- The thin steel cup of a strain wave gear is screwed to an output hub in a robot's shoulder. This part lies inside the cup, between the screw heads and the cup's boss.
- The boss is 52 mm across with a 26 mm bore, 3.5 mm thick and flat. Outside it the cup's floor flexes at every turn and must stay free.
- Eight M8 × 16 socket screws, heads 13 mm across, on a 40 mm circle. Each is tightened to about 25 kN.
- The hub's thread is 10.5 mm deep, behind the boss and a 0.2 mm friction shim.
- The joint passes 320 N m by friction alone.
- A 20 mm tube runs through the middle.
- Grease all round; no chips or loose scale.
- 600 a year.

Friction holds the joint: 320 N m at 20 mm radius is 16 kN, or 2 kN a screw. That lasts only while the preload does, so the heads must not sink in. Under a head, 25 kN on the ring from 8.4 to 13 mm, less the sliver that overhangs its rim, is 25,000 / 75 = 330 MPa. Wear steel of 450 HB bears this without yielding, and comes as flat sheet that needs no heat treatment.

The ring has the boss's own diameter of 52 mm, so it presses the whole boss and leaves the flexing floor alone. Its bore of 26.2 mm clears the tube. The eight holes are 8.4 mm, with 6.9 mm of steel between them and 1.8 mm outside.

At 2.28 mm thick it leaves 16 - 2.28 - 3.5 - 0.2 = 10 mm of screw in the hub's thread.

A flat outline with holes is laser work. Tumbling takes off burrs and scale before the ring is blackened.

CAD program (build123d, mm):

```python
"""Clamp ring 32. A flat ring on the flexspline's boss, under the screws' heads."""

from types import SimpleNamespace
from build123d import *

CLEARANCE = {2: 2.4, 2.5: 2.9, 3: 3.4, 4: 4.5, 5: 5.5, 6: 6.4, 8: 8.4}
SHIM = 0.2
GAUGE = 0.5
INSULATOR = 0.25
ROLLER_SHOULDER, CLAMP_GAP, PLATE_SPIGOT = 3, 0.1, 1
WAVE_SPRING = 1


def drive_size(**given):
    """The sizes of one class of drive, and the levels that follow from them."""
    s = SimpleNamespace(**given)
    s.roller_top = s.roller_z + s.roller_w
    s.housing_top = s.roller_top + PLATE_SPIGOT - CLAMP_GAP
    s.plate_top = s.roller_top + s.plate
    s.heads_top = s.plate_top + s.link_m
    s.hub_z = s.cup_l + SHIM
    s.spoke_z = max(s.hub_z, s.roller_top + 2)
    s.flange_top = s.spoke_z - CLAMP_GAP
    s.sensor_d = s.roller_bore + 2 * ROLLER_SHOULDER
    s.sensor_board_z = s.output_z + GAUGE
    s.land_r, s.land_z = s.window_r - s.window_w / 2 - 0.5, s.sensor_board_z - INSULATOR
    s.rim_z = -s.gear_w - s.rim
    s.front_bearing_z = -s.gear_w - 2 - WAVE_SPRING - s.bearing_w
    s.motor_wall_z = -s.gear_w - 1 - s.motor_wall
    s.stack_top = min(s.motor_wall_z - s.winding, s.front_bearing_z) - 1
    s.stack_z = s.stack_top - s.stack
    s.notch_top = s.stack_z - 1
    s.shield_top = s.stack_z - s.winding - 1
    s.case_z = s.shield_top - s.motor_wall / 2
    s.brake_top = s.case_z - s.motor_wall
    s.brake_z = s.brake_top - s.brake_l
    s.shaft_z = s.brake_z - 2
    s.tube_bearing_z = s.shaft_z + 2
    s.magnet_z = s.shaft_z - 2.6
    s.board_z = s.magnet_z - 1.4
    s.case_pcd = (s.motor_d + s.case_d) / 2
    s.standoff_z = s.brake_top if s.standoff_pcd == s.case_pcd else s.rim_z
    return s


LARGE = drive_size(
    name="32", gear_d=110, gear_w=14, gear_pcd=100, gear_m=5, gear_n=12, gear_screw=25, gear_web=3, rim=14,
    cup_d=81, cup_l=28, boss_d=52, boss_bore=26, boss_t=3.5, boss_pcd=40, boss_m=8, boss_n=8, boss_screw=16, clamp_ring=2.28,
    roller_bore=100, roller_od=125, roller_w=13, roller_z=11, plate=6.5, plate_screw=12, flange_bore=83, flange_lip=2.5, output_z=38.5,
    out_pcd=92, out_m=4, out_n=16, out_screw=25, web=5, web_bore=80, hold_m=3, hold_screw=14,
    window_r=33.5, window_w=13, spoke=5, gauge_r=32, gauge_l=8, sensor_board_d=60, sensor_screw_r=15, sensor_plug_r=19,
    housing_d=143, spigot_d=118, seat_z=0, link_pcd=134, link_m=5, link_n=12, link_screw=40, seal_d=165,
    motor_d=85, stack=23, winding=6, motor_gap_d=63, rotor_bore=51, motor_wall=3, case_d=97, case_m=3, lead_r=46, lead_d=5,
    shaft_d=35, bearing_od=47, bearing_w=7, hub_d=32, hub_fit=0.055, shaft_bore=24,
    tube_d=20, tube_stock=20.64, tube_bore=18, tube_bearing_od=27, input_seal_od=26, input_seal_w=4,
    brake_d=71, brake_l=19, brake_pcd=63, brake_m=3, brake_screw=20,
    board_d=86, board_flat=0, bush="Harness bush", standoff_pcd=91, brake_plug_r=39, phase_pins=4, amps=9.9, brake_amps=0.25,
    coupling_d=162, radial_m=5, radial_screw=16, skirt_d=178.4, lug_r=80.4, band_z=-7.5, band_top=6.5)
s = LARGE
thickness = LARGE.clamp_ring

with BuildPart() as disc:
    with BuildSketch():
        Circle(s.boss_d / 2)
        Circle(s.boss_bore / 2 + 0.1, mode=Mode.SUBTRACT)
        with PolarLocations(s.boss_pcd / 2, s.boss_n):
            Circle(CLEARANCE[s.boss_m] / 2, mode=Mode.SUBTRACT)
    extrude(amount=thickness)

result = disc.part
```
